- Hinge between a pressure panel and the two links that push it.
- Datum: the middle plane between the links.
- Panel ears: 3 mm thick, centred 8.4 mm to each side, bore 3 mm.
- Links: from 10 to 13 mm on each side, bore 3 mm.
- Between the ears the rod also carries two stop plates (bore 3 mm) and a spacer (bore 3.1 mm).
- Load: 400 N from the ears, half to each link, at every step. The panel tilts 4 degrees each way.
- Other links pass 15 mm from the datum on each side.
- The panel must come off by withdrawing this piece sideways.
- 60 a year; sweat.

The rod has to slide out through seven bores, so its shank has one thickness, 2.96 mm, with 0.04 mm of play in the 3 mm bores.

Load passes from each ear to the link beside it over 3.1 mm. That gives 200 N x 3.1 mm = 620 N mm on a section of 2.55 mm3, or 243 MPa. Soft stainless would have little left for repeated steps, so the rod is 420, turned, hardened and ground. The hard surface also suits the tilting joint.

A 5 mm head, 1.2 mm thick, bears outside one link. An E-clip in a 2.3 mm groove closes the other end, 26.1 mm from the head, which leaves the stack 0.1 mm of end play. The rod reaches 14.2 mm from the middle on the head's side and 14.7 mm on the other, inside the passing links.

The part in build123d (millimetres):

```python
"""Tilt rod. Its axis is z: the head bears on a link at z = 0, and the middle plane between the links is at z = -13."""

from build123d import *

LINK_T = 3
PIN_D = 3
PIN_RUN = 2.96
PIN_HEAD = 5
PIN_HEAD_T = 1.2
SEAT_PRESS = 0.015
SEAT_RIM = 0.75
CLIP_GROOVE = 2.3
CLIP_SLOT = 0.65
CLIP_LAND = 1.6
END_PLAY = 0.1
LONG_X = 10
ROD_GRIP = 2 * (LONG_X + LINK_T) + END_PLAY
LEAD_IN = 0.3


def half_section(*points):
    """A sketch of (radius, z) points, to be revolved about z."""
    with BuildSketch(Plane.XZ) as sketch:
        Polygon(*dict.fromkeys(points), align=None)
    return sketch.sketch


def pin_head(shank, head=PIN_HEAD):
    """Radius and z of a pin's head, which bears at z = 0."""
    return [(shank / 2, 0), (head / 2, 0), (head / 2, PIN_HEAD_T - LEAD_IN), (head / 2 - LEAD_IN, PIN_HEAD_T)]


def clip_pin_outline(grip, seat=None, journal=PIN_RUN):
    """Radius and z of a headed pin, from its tip. With a seat it is thicker toward the head; this rod has none."""
    run, end, step = journal / 2, -grip - CLIP_LAND, LINK_T + 2 * END_PLAY - grip
    tip = [(run - LEAD_IN, end), (run, end + LEAD_IN)]
    if not seat:
        return [*tip, *pin_head(journal)]
    r = (seat + SEAT_PRESS) / 2
    return [*tip, (run, step), (r - LEAD_IN, step), (r, step + LEAD_IN), *pin_head(2 * r, seat + 2 * SEAT_RIM)]


grip = ROD_GRIP
seat = None
journal = PIN_RUN

with BuildPart() as part:
    revolve(half_section((0, -grip - CLIP_LAND), *clip_pin_outline(grip, seat, journal), (0, PIN_HEAD_T)), Axis.Z)
    revolve(half_section((CLIP_GROOVE / 2, -grip), (PIN_D, -grip), (PIN_D, -grip - CLIP_SLOT), (CLIP_GROOVE / 2, -grip - CLIP_SLOT)), Axis.Z, mode=Mode.SUBTRACT)

result = part.part
```
